A therapist sets the joints of a thumb support by hand, with no tools. Each of three joints has an M4 bolt, and this knob tightens it; that makes 300 knobs a year.

Take the outer face of the joint's 12 × 1 mm steel washer as datum. The bolt ends 8 mm above it. A bought hexagon nut, 7 mm across flats and 8 long, runs on the bolt and may bear on the washer directly. The link's face lies 1 mm below the datum and is up to 22.7 mm wide, so the grip must sweep over it.

Hands will apply up to 1.5 N m. Two and a half turns must free the joint. On one joint a 2 mm elastic loop also hooks behind the grip, 14 mm from the axis, and pulls with up to 25 N, mostly outward, away from the link.

The steel nut takes the bolt's tension, so the knob only has to turn it. A hexagon hole of 7.1 mm runs right through, and the nut stands on the washer itself. The bolt's tension does not pass through the knob, so the knob cannot creep under it. Above the nut the hole opens to 8.6 mm.

The hole alone would let the elastic pull the knob off the nut, so the nut is glued in with cyanoacrylate. Over the 190 mm² of its flats, 25 N is only 0.13 MPa. The neck stops 0.2 mm short of the washer. If it ended flush with the nut, a nut glued in slightly too deep would let the neck take some of the bolt's tension and creep. To keep the gap, the nut is glued in while it stands on a flat plate, with 0.2 mm shims under the neck.

PLA is stiff enough for this, and printing needs no mould. The knob prints on the top of its wings with the neck upward.

Two wings span 45 mm. With fingers about 19 mm from the axis, 1.5 N m takes some 40 N on each wing. They blend into a 20 mm body through 10 mm radii and end in round tips 7 mm wide.

A neck 14 mm across and 2.8 high, with the gap below it, keeps the wings 4 mm clear of the link. The 2 mm elastic fits behind a wing there, and rounded lower edges spare it. The knob is 9.8 mm high, and its top lies 10 mm above the washer.

The part in build123d (millimetres):

```python
"""Wing knob."""

from math import asin, atan2, cos, hypot, sin
from build123d import *

HEAD_SEAT = 8.6
LONG_NUT_H = 8
SNUG_POCKET = 7.1
KNOB_SPAN = 45
KNOB_D = 20
KNOB_H = 10
KNOB_NECK = (14, 3)  # diameter, and height of the wings above the washer
NECK_GAP = 0.2  # between neck and washer
WING_TIP = 7
UP = (Align.CENTER, Align.CENTER, Align.MIN)


def runs(wheels):
    """The straight runs of a band round wheels (u, v, r), r > 0 where it turns left: start, end, heading."""
    out = []
    for (u0, v0, r0), (u1, v1, r1) in zip(wheels, wheels[1:]):
        heading = atan2(v1 - v0, u1 - u0) - asin((r1 - r0) / hypot(u1 - u0, v1 - v0))
        s, c = sin(heading), cos(heading)
        out.append(((u0 + r0 * s, v0 - r0 * c), (u1 + r1 * s, v1 - r1 * c), heading))
    return out


def drop(r0, r1, length):
    """Two circles, at 0 and at length along x, with their tangents."""
    (a, b, _), = runs([(0, 0, r0), (length, 0, r1)])
    with BuildSketch() as outline:
        with BuildLine():
            Line(a, b)
            ThreePointArc(b, (length + r1, 0), (b[0], -b[1]))
            Line((b[0], -b[1]), (a[0], -a[1]))
            ThreePointArc((a[0], -a[1]), (-r0, 0), a)
        make_face()
    return outline.sketch


def hexagon(across, height):
    """A nut or its pocket, standing on z = 0 with its corners along x."""
    with BuildPart() as prism:
        with BuildSketch():
            RegularPolygon(across / 2, 6, major_radius=False)
        extrude(amount=height)
    return prism.part


neck_d, neck_h = KNOB_NECK
with BuildPart() as knob:
    with BuildSketch(Plane.XY.offset(neck_h)) as plan:
        with PolarLocations(0, 2):
            add(drop(KNOB_D / 2 - 3, WING_TIP / 2, (KNOB_SPAN - WING_TIP) / 2))
        Circle(KNOB_D / 2)
        fillet(plan.vertices().filter_by(lambda v: 1 < abs(v.Y) and 4 < abs(v.X) < KNOB_D / 2), 10)
    extrude(amount=KNOB_H - neck_h)
    chamfer(knob.edges().group_by(Axis.Z)[-1], 1)
    fillet(knob.edges().group_by(Axis.Z)[0], 1.5)
    # the neck stops short of the washer, so that it takes none of the bolt's tension
    with Locations((0, 0, NECK_GAP)):
        Cylinder(neck_d / 2, neck_h - NECK_GAP, align=UP)
    # the long nut goes right through and bears on the washer itself: the knob only turns it
    add(hexagon(SNUG_POCKET, KNOB_H), mode=Mode.SUBTRACT)
    with Locations((0, 0, LONG_NUT_H)):
        Cylinder(HEAD_SEAT / 2, KNOB_H, align=UP, mode=Mode.SUBTRACT)

result = knob.part
```
